Design the hinged cap that seals a disposable 50 mL sample tube, opens by one thumb with under 40 N and offers a flat 25 mm patch for a marker. Measured from the tube's rim and axis, the bore is 28.7 mm at the rim, 26.9 mm at a ridge 3 mm down and 27.2 mm at 5.1 mm down; the flange is 33 mm across and 1.4 mm thick, with a catch 4.9 mm wide reaching 16.5 mm from the axis between flats at 15.6 mm, and the hinge line lies opposite, 20.2 mm out at rim height, where two 4 mm bands, 11 mm overall, are 0.4 mm thick and grow to 1.1 mm. Cap and tube leave one mould in one shot, joined by these bands; the cap is drawn as far as the middle of their film, at rim height. Shut at 100 °C it must hold 73 N of pressure, it may rise 6 mm above the rim, and it sees 121 °C steam, ethanol and bleach; 5 million a year.

The 0.4 mm hinge bands and the steam settle the material: medical polypropylene, injection moulded.

A flat plate 1.6 mm thick, its top 4.2 mm above the rim, leaves about 30 mm for writing. Under it hangs a plug 1.4 mm thick that reaches 5.7 mm into the bore. Its one rounded bead, 27.45 mm across, is squeezed by 0.24 mm at 5.1 mm depth. The bead's 45° upper flank bears under the tube's ridge when pressure lifts the cap.

Opposite the hinge, two legs 1.6 mm thick and about 5 mm wide carry a foot that hooks 0.55 mm under the catch. The thumb tab stands outside them, so lifting it swings the hook outward. With the thumb 5.35 mm outside their middle, the leg roots see 1.25 MPa per newton. The rim is cut away there to free the legs. The window between them opens through the plate, so mould steel forms the hook without a slide.

CAD program (build123d, mm):

```python
"""Cap. Built about the face of its rim."""

import math
from build123d import *

WALL, DRAFT, EDGE_R, ROOT_R = 1.0, 1, 0.4, 0.7
RIM_Z = 111.8
TOP_R = 14.65
KNEE_R = 13.55
KNEE_Z = 15
FLANGE_R, FLANGE_T = 16.5, 1.4
RIB_DRAFT = 4
HOLD_ANGLE = 45  # the flanks by which ridge and bead hold, and are stripped from the tool
CAP_H, CAP_TOP_R, PLATE_T, RIM_T, RIM_GAP_W = 4.2, 16.2, 1.6, 1.1, 17
PLUG_DEPTH, PLUG_T = 5.7, 1.4
BEAD_Z, BEAD_R, BEAD_PROUD, BEAD_LEAD, SQUEEZE = -5.1, 0.15, 0.26, 30, 0.12  # the sealing bead, and its squeeze a side
HINGE_X, HINGE_W, LOOP_R, STRAND_T = -20.2, 11, 1.8, 1.1
LUG_X = -16.3
STRAND_W, FILM_T = 4, 0.4
LATCH_W, LEG_T, LEG_LEAN = 16, 1.6, 5
FOOT_Z, FOOT_T = -3.2, 1.2
TAB_X, TAB_R, TAB_T, TAB_END_X, TAB_TOP = 22.1, 13, 1.2, 18.5, 1.0
WINDOW_W, HOOK_REACH, HOOK_PLAY, HOOK_LAND = 5.5, 0.55, 0.6, 0.2
RAMP_ANGLE = 30


def tan(degrees):
    return math.tan(math.radians(degrees))


NECK_Z = RIM_Z - FLANGE_T
TAPER = (TOP_R - KNEE_R) / (NECK_Z - KNEE_Z)
PARTING = LOOP_R - STRAND_T  # flange and cap are widest this far from their meeting faces
CEILING = CAP_H - PLATE_T
HOOK_X, HOOK_Z = FLANGE_R - HOOK_REACH, -FLANGE_T - HOOK_PLAY
LEG_PLANE = Plane((HOOK_X, 0, HOOK_Z), z_dir=(1, 0, tan(LEG_LEAN)))
FROM_LEFT, FROM_RIGHT = (Align.MIN, Align.CENTER), (Align.MAX, Align.CENTER)


def bore_r(z):
    return KNEE_R - WALL + TAPER * (z - KNEE_Z)


SEAL_R = bore_r(RIM_Z + BEAD_Z) + SQUEEZE
PLUG_R = SEAL_R - BEAD_PROUD


def edge_r(z):
    """The drafted edge of flange and cap, this far from their meeting faces."""
    return FLANGE_R - abs(z - PARTING) * tan(RIB_DRAFT)


def leg_x(z):
    """The inner face of the latch's legs."""
    return HOOK_X + (HOOK_Z - z) * tan(LEG_LEAN)


def peak(radius, a, b):
    """How far the corner between flanks of a and b degrees stands beyond its rounded crest."""
    return radius * (math.cos(math.radians(a - b) / 2) / math.cos(math.radians(a + b) / 2) - 1)


def corners(sketch, *points):
    return [sketch.vertices().sort_by_distance(point)[0] for point in points]


def half_loop(keep):
    """The lower or upper half of the folded strands, with the film's middle at z = 0."""
    with BuildPart() as loop:
        with BuildSketch(Plane.XZ):
            SlotOverall(-HINGE_X, 2 * LOOP_R, align=FROM_RIGHT)
            with Locations((HINGE_X + FILM_T, 0)):
                SlotOverall(-HINGE_X - FILM_T - FLANGE_R, 2 * PARTING, align=FROM_LEFT, mode=Mode.SUBTRACT)
        extrude(amount=HINGE_W / 2, both=True)
        Box(-2 * HINGE_X, HINGE_W - 2 * STRAND_W, 2 * LOOP_R, mode=Mode.SUBTRACT)
        Cylinder(FLANGE_R - RIM_T / 2, 2 * LOOP_R, mode=Mode.SUBTRACT)
        split(bisect_by=Plane.XY, keep=keep)
    return loop.part


def strand_roots(part, z):
    y = (HINGE_W - STRAND_W) / 2
    return [part.edges().sort_by_distance((LUG_X, side * y, z))[0] for side in (-1, 1)]


def latch():
    """Hangs from the cap's plate. A push up under the tab swings the hook out from under the nose."""
    foot_top = FOOT_Z + FOOT_T
    armpit, shoulder = (leg_x(CEILING), CEILING), (leg_x(CAP_H) + LEG_T, CAP_H)
    heel, ankle = (leg_x(FOOT_Z), FOOT_Z), (leg_x(foot_top) + LEG_T, foot_top)
    with BuildPart() as arm:
        # The outline from above, drafted, then the outline from the side
        with BuildSketch(Plane.XY.offset(FOOT_Z)) as plan:
            with Locations((TAB_X, 0)):
                Circle(TAB_R, align=FROM_RIGHT)
                Rectangle(TAB_R, LATCH_W, align=FROM_RIGHT, mode=Mode.INTERSECT)
            fillet(corners(plan, (TAB_END_X, LATCH_W / 2), (TAB_END_X, -LATCH_W / 2)), 2 * EDGE_R)
        extrude(amount=CAP_H - FOOT_Z, taper=DRAFT)
        with BuildSketch(Plane.XZ) as side:
            Polygon((0, CAP_H), (0, CEILING), armpit, heel, (TAB_X, FOOT_Z), (TAB_X, TAB_TOP),
                    (TAB_END_X, TAB_TOP), (TAB_END_X - (TAB_TOP - foot_top) * tan(DRAFT), foot_top), ankle, shoulder, align=None)
            fillet(corners(side, armpit), ROOT_R)
            fillet(corners(side, ankle), EDGE_R)
        extrude(amount=LATCH_W, both=True, mode=Mode.INTERSECT)
        fillet(arm.edges().group_by(Axis.Z)[0], EDGE_R)
        fillet(arm.edges().filter_by_position(Axis.Z, TAB_TOP, TAB_TOP), EDGE_R)

        # The hollow behind the thumb tab
        with BuildSketch(Plane.XY.offset(foot_top)):
            with Locations((TAB_X - TAB_T, 0)):
                Circle(TAB_R - TAB_T, align=FROM_RIGHT)
            Rectangle(2 * (TAB_END_X - EDGE_R), 2 * TAB_R, mode=Mode.SUBTRACT)
        extrude(amount=CAP_H, taper=-DRAFT, mode=Mode.SUBTRACT)
        fillet(arm.edges().filter_by(GeomType.CIRCLE).filter_by_position(Axis.Z, foot_top, foot_top), EDGE_R)

        # The ramp that rides over the nose
        z = HOOK_Z - HOOK_LAND
        with BuildSketch(Plane.XZ):
            Polygon((leg_x(z), z), (leg_x(z), FOOT_Z), (leg_x(z) + (z - FOOT_Z) * tan(RAMP_ANGLE), FOOT_Z), align=None)
        extrude(amount=WINDOW_W / 2, both=True, mode=Mode.SUBTRACT)
    return arm.part


def window():
    """The room between the latch's legs, rounded in all its corners; its sill is the hook."""
    with BuildPart() as room:
        with BuildSketch(Plane.XY.offset(HOOK_Z)):
            with Locations((leg_x(CEILING) - EDGE_R, 0)):
                Rectangle(TAB_END_X - leg_x(CEILING) + EDGE_R, WINDOW_W, align=FROM_LEFT)
        extrude(amount=CAP_H - HOOK_Z, taper=-DRAFT)
        fillet(room.edges() - room.edges().group_by(Axis.Z)[-1], EDGE_R)
    return room.part


def rim_gap():
    """The room between the plug and the latch's legs, where the cap has no rim."""
    with BuildPart() as gap:
        with BuildSketch(Plane.XY.offset(FOOT_Z)):
            Rectangle(TAB_X, RIM_GAP_W, align=FROM_LEFT)
        extrude(amount=CEILING - FOOT_Z, taper=DRAFT)
        fillet(gap.edges().group_by(Axis.Z)[-1].filter_by(Axis.X), ROOT_R)
        Cylinder(TOP_R - EDGE_R, 2 * CAP_H, mode=Mode.SUBTRACT)
    return gap.part


lean = (CEILING + PLUG_DEPTH) * tan(DRAFT / 2)
roots = [(PLUG_R - PLUG_T - lean, CEILING), (PLUG_R + lean, CEILING), (CAP_TOP_R - RIM_T, CEILING)]
r = SEAL_R + peak(BEAD_R, BEAD_LEAD, HOLD_ANGLE)
plug_end = [(PLUG_R - PLUG_T, -PLUG_DEPTH), (r - (PLUG_DEPTH + BEAD_Z) * tan(BEAD_LEAD), -PLUG_DEPTH)]
bead = [(r, BEAD_Z), (PLUG_R, BEAD_Z + (r - PLUG_R) / tan(HOLD_ANGLE))]
with BuildPart() as cap:
    # Plate, plug with its bead, and the rim that lands on the flange
    with BuildSketch(Plane.XZ) as section:
        Polygon((0, CAP_H), (0, CEILING), roots[0], *plug_end, *bead, *roots[1:],
                (FLANGE_R - RIM_T, 0), (edge_r(0), 0), (FLANGE_R, PARTING), (CAP_TOP_R, CAP_H), align=None)
        fillet(corners(section, *plug_end, bead[1], *roots), EDGE_R)
        fillet(corners(section, bead[0]), BEAD_R)
    revolve(axis=Axis.Z)
    add(half_loop(Keep.TOP))
    fillet(strand_roots(cap, LOOP_R), ROOT_R)

    # The latch, blended into the plate where the rim is cut away
    split(bisect_by=LEG_PLANE, keep=Keep.BOTTOM)
    add(rim_gap(), mode=Mode.SUBTRACT)
    add(latch())
    x = math.sqrt(CAP_TOP_R**2 - (LATCH_W / 2) ** 2)
    fillet([cap.edges().sort_by_distance((x, y, CAP_H - PLATE_T / 2))[0] for y in (-LATCH_W / 2, LATCH_W / 2)], ROOT_R)
    fillet(cap.faces().sort_by(Axis.Z)[-1].edges(), EDGE_R)
    add(window(), mode=Mode.SUBTRACT)

result = cap.part
```
